A suction motor stands upright in the emptying station, and its whine must not reach the housing. Please design what goes between its lower end and the station's floor.

Heights are from that floor. A ring moulded on the floor, 44 mm inside at its foot, 44.3 mm at its top and 13.9 mm high, marks the place. The motor's nose is 24 mm in diameter and 12 mm long, and its end face should sit at 7.9 mm. Above the nose, from 19.9 mm up, the motor widens.

The motor weighs 0.91 kg, turns at 32,000 rpm and kicks with up to 0.3 N m when it starts. A separate rubber seal holds its upper end; it is squeezed by 1.4 mm in height, and so presses the motor down. Warm exhaust air passes all round. The motor is lowered in from above during assembly, with this part already on its nose. 60,000 a year.

The motor must touch only rubber, below and at the sides. EPDM stands the warm air for years, and a plain round shape can be pressed in a simple mould.

The nose sits in a socket of 23.2 mm, and the outside is 44.8 mm in the 44 mm ring. The nose squeezes the rubber by 0.4 mm on the radius, the ring by 0.4 mm at its foot and 0.25 mm at its top, so the part grips nose and ring without adhesive. Whether that grip holds the 0.3 N m start is to be tested. Some 10 mm of rubber lies between nose and ring.

Under the nose a ledge 7.9 mm thick carries the weight, 9 N on 251 mm² or 0.036 MPa, and the far greater push of the upper seal. If the ledge took up all of that seal's 1.4 mm, it would be pressed by 18%: about 0.5 MPa at a modulus of 3 MPa, or 130 N. At 95 N/mm the motor would swing on the ledge at some 50 Hz, far below its 533 turns a second, so the rubber is soft enough to isolate. But it will creep: whether the upper seal keeps enough squeeze after years in warm air is to be tested. A 16 mm hole runs through the ledge.

The total height is 16 mm, which stays 3.9 mm below the motor's wider part, or 2.5 mm if the motor sinks by the full 1.4 mm. The lower edge tapers by 1 mm to lead it into the ring.

An upright groove in the outside, 2 mm wide and 1.5 mm deep, runs from the lower edge to the shoulder at 14 mm, just above the ring, and lets the air out as the motor is lowered. Without it, the nose closes the hole and the outside seals in the ring, so some 20 cm³ of air is shut in beneath; on the ring's 1520 mm² the motor's 9 N balances only 0.006 MPa of it, and the motor stays some 12 mm above its seat. The groove lies the way the mould opens, so the mould remains simple.

The part as drawn does not hold the motor's end face at 7.9 mm: under the upper seal's push it sinks, at worst by 1.4 mm to 6.5 mm. How far is to be measured on a trial part with the seal in place. The ledge must then be made thicker by that much, and the upper seal lower by as much, so that the motor sits at 7.9 mm under the same push.

The model, in CadQuery:

```python
"""Motor cushion."""

import cadquery as cq

STATION_WALL, FOOT_H = 2.6, 1.5
STATION_FLOOR = FOOT_H + STATION_WALL
SUCTION_Z = (12, 120)

cushion = (
    cq.Workplane("XZ")
    .polyline([
        (8, 0), (21.4, 0), (22.4, 1), (22.4, 14), (17, 14), (17, 16), (11.6, 16),
        (11.6, SUCTION_Z[0] - STATION_FLOOR), (8, SUCTION_Z[0] - STATION_FLOOR),
    ])
    .close()
    .revolve(360, (0, 0, 0), (0, 1, 0))
)
groove = cq.Workplane("XY").box(2, 3, 16).translate((0, 22.4, 7))
cushion = cushion.cut(groove)  # groove, 1.5 deep, that lets air out from beneath

result = cushion
```
